The driven side of a measuring machine's bridge rides on this foot, which straddles a granite rail 110 mm wide on six air pads; 100 a year. From the rail's top middle, pads of 100 mm lie on top at y = −300 and 225, seated 30 mm off the stone, and pads of 70 mm on both sides at the same y and z = −42, seated 23 mm off, pushing with up to 950 N; their screws are M12×1, on the right side M16×1.5. The leg's sole, 196 × 330 mm, brings 2.3 kN at z = 50 through M10 at (±58, ±146) and 8 mm dowels at (0, ±146). A reading head (M4, y = ±17, z = −53.5) sits at x = −98; a belt arm (M8, y = ±30, z = −45) and cable hanger (M6, y = −103 and −77, z = −25) at x = 98; two catches (M8, x = 88.5, y = −235 ± 13 and 160 ± 13) at z = −82; an air manifold (M4, x = ±57, y = −190) on top. The table lies at z = −100 and ends at x = 60; the belt arm, the cable hanger and the heads of the catches' screws hang down beside it.

The pads surround the rail on three sides, so the foot is an upside-down channel, 196 mm wide, 132 mm high and 629 mm long. From a solid block, two thirds of 44 kg would be milled away. At 100 a year I cast it in sand and mill only the top and the outer sides.

The side pads try to spread the channel. At 950 N and 82 mm below the middle of the 20 mm web, a 100 mm length of the web, less the upper pad's 12 mm thread, sees about 14 MPa. The walls are 20 mm thick at the pads, which also gives the fine threads their length, and a 10 mm radius fills the inner corners.

The inner walls and the ends have 2° of draft, so the pattern draws. The foot reaches 75 mm further to the front than to the rear, to keep metal round the front pads. Two 16 mm holes let the pads' hoses through the web from the manifold.

CAD program (CadQuery, mm):

```python
"""Right foot."""

import math
import cadquery as cq

SIDES = (-1, 1)
BRACKET_SHEET = 3
PLATE = 20
PITCH = {4: 0.7, 6: 1, 8: 1.25}
PAD_LIFT = 5
ADJUSTER = 12
SLEEVE = 16
MANIFOLD_H = 16
RAIL_W = 110
RAIL_H = 100
RAIL_HEAD = 80
KEEPER_T = 15
KEEPER_Y = (-235, 160)
KEEPER_GAP = 2
BAR_H = 30
SCALE_T = 3
HEAD_GAP = 1
HEAD_REACH = 40
HEAD_H = 25
FOOT_L = 554
FOOT_SKIRT = RAIL_HEAD + KEEPER_GAP
FOOT_PAD_Z = -42
FOOT_DRAFT = 2
FOOT_NOSE = 75  # the foot reaches further to the front, where the ram hangs
FOOT_Y, FOOT_PAD_Y = (-FOOT_L / 2 - FOOT_NOSE, FOOT_L / 2), (-225 - FOOT_NOSE, 225)
ARM_T = 4
LARGE_SEAT = 25 + PAD_LIFT
MEDIUM_SEAT = 18 + PAD_LIFT

FOOT_IN, FOOT_WEB = RAIL_W / 2 + MEDIUM_SEAT, LARGE_SEAT
FOOT_OUT, FOOT_TOP = FOOT_IN + PLATE, FOOT_WEB + PLATE
FOOT_LEAN = math.tan(math.radians(FOOT_DRAFT))

# The outer faces of the foot
TOP = cq.Workplane("XY", origin=(0, 0, FOOT_TOP))  # points are (x, y)
RIGHT = cq.Workplane("YZ", origin=(FOOT_OUT, 0, 0))  # points are (y, z)
LEFT = cq.Workplane("ZY", origin=(-FOOT_OUT, 0, 0))  # points are (z, y)
UNDERSIDE = cq.Workplane("YX", origin=(0, 0, -FOOT_SKIRT))  # points are (y, x)

# Sets of like screws: diameter, length, the thickness that they clamp, and the points where they enter the foot
HEAD_Z = BAR_H + SCALE_T + HEAD_GAP - RAIL_H + HEAD_H / 2
HANGER_Y = -90
HEAD_SCREWS = (4, 45, HEAD_REACH - 5, [(HEAD_Z, s * 17) for s in SIDES])
MANIFOLD_SCREWS = (4, 25, MANIFOLD_H, [(s * 57, -190) for s in SIDES])
KEEPER_SCREWS = (8, 30, KEEPER_T, [(y + s * 13, FOOT_OUT - 9.5) for y in KEEPER_Y for s in SIDES])
ARM_SCREWS = (8, 16, ARM_T, [(s * 30, -45) for s in SIDES])
HANGER_SCREWS = (6, 16, BRACKET_SHEET, [(HANGER_Y + s * 13, -25) for s in SIDES])
SOLE_SCREWS = [(i * 58, j * 146) for i in SIDES for j in SIDES]
SOLE_DOWELS = [(0, s * 146) for s in SIDES]
FOOT_HOSE_HOLES = [(s * 56, -215) for s in SIDES]


def bore(body, face, points, d, depth):
    return body.copyWorkplane(face).pushPoints(points).hole(d, depth)


def tapped_holes(body, face, screws):
    d, length, grip, points = screws
    pitch = PITCH[d]
    depth = math.ceil(length - grip + 1.5 * pitch)
    body = bore(body, face, points, d, depth)
    return bore(body, face, points, round(d - pitch + 0.01, 1), depth + math.ceil(2 * pitch))


def foot_casting():
    """The milled channel. The mould parts at the top."""
    length, middle = FOOT_Y[1] - FOOT_Y[0], sum(FOOT_Y) / 2
    height = FOOT_TOP + FOOT_SKIRT
    block = (
        cq.Workplane("XY", origin=(0, middle, -FOOT_SKIRT))
        .rect(2 * FOOT_OUT, length - 2 * height * FOOT_LEAN)
        .workplane(offset=height)
        .rect(2 * FOOT_OUT, length)
        .loft(ruled=True)
    )
    mouth, root = (FOOT_IN + (FOOT_PAD_Z - z) * FOOT_LEAN for z in (-FOOT_SKIRT, FOOT_WEB))
    channel = (
        cq.Workplane("XZ", origin=(0, middle, 0))
        .polyline([(mouth, -FOOT_SKIRT), (root, FOOT_WEB), (-root, FOOT_WEB), (-mouth, -FOOT_SKIRT)])
        .close()
        .extrude(length / 2 + 1, both=True)
        .edges("|Y and >Z")
        .fillet(10)
    )
    return block.cut(channel)


foot = foot_casting()

# Adjuster holes behind the air pads
foot = bore(foot, TOP, [(0, y) for y in FOOT_PAD_Y], ADJUSTER, PLATE + 2)
foot = bore(foot, LEFT, [(FOOT_PAD_Z, y) for y in FOOT_PAD_Y], ADJUSTER, PLATE + 2)
foot = bore(foot, RIGHT, [(y, FOOT_PAD_Z) for y in FOOT_PAD_Y], SLEEVE, PLATE + 2)

foot = bore(foot, TOP, SOLE_SCREWS, 10, PLATE)
foot = bore(foot, TOP, SOLE_DOWELS, 8, PLATE)
foot = bore(foot, TOP, FOOT_HOSE_HOLES, 16, PLATE)
foot = tapped_holes(foot, TOP, MANIFOLD_SCREWS)
foot = tapped_holes(foot, LEFT, HEAD_SCREWS)
foot = tapped_holes(foot, RIGHT, ARM_SCREWS)
foot = tapped_holes(foot, RIGHT, HANGER_SCREWS)
foot = tapped_holes(foot, UNDERSIDE, KEEPER_SCREWS)

result = foot
```
